The guard over a press clamp stands on six square legs of 60 mm, and each leg needs a base that spreads its load on a concrete floor and takes M12 anchors. A leg carries about 90 kg. If someone leans on the top of the guard, a single leg may bring 670 N m to the floor, from any side. A washer of 24 mm must fit on each anchor beside the leg and its weld. 240 bases are needed a year, painted with the frame.

The push can come from any side, so the base is square with four anchors and the leg in the middle. The anchors sit 45 mm from the centre both ways, which puts them 15 mm outside the leg's faces and keeps a 24 mm washer clear of the weld.

A plate 120 mm square leaves 15 mm from each hole's middle to the edge.

For the thickness, 670 N m over the 90 mm between anchor rows lifts one row with 7.4 kN. That acts 15 mm from the leg and bends the plate with 111 N m. At 10 mm thick the stress is 56 MPa, about a quarter of what S235 yields at; a push across the corners gives about 80 MPa.

Outline, 8 mm corners and the 13.5 mm holes are laser-cut in one go, with no further machining before welding.

CAD program (CadQuery, mm):

```python
"""Hood foot."""

import cadquery as cq

CLEAR = {4: 4.5, 5: 5.5, 6: 6.6, 8: 9, 10: 11, 12: 13.5, 16: 17.5}
hood_foot = (120, 10)

plate = (
    cq.Workplane("XY")
    .box(hood_foot[0], hood_foot[0], hood_foot[1], centered=(True, True, False))
    .edges("|Z")
    .fillet(8)
    .faces(">Z")
    .workplane(origin=(0, 0, hood_foot[1]))
    .rarray(90, 90, 2, 2)
    .hole(CLEAR[12])
)

result = plate
```
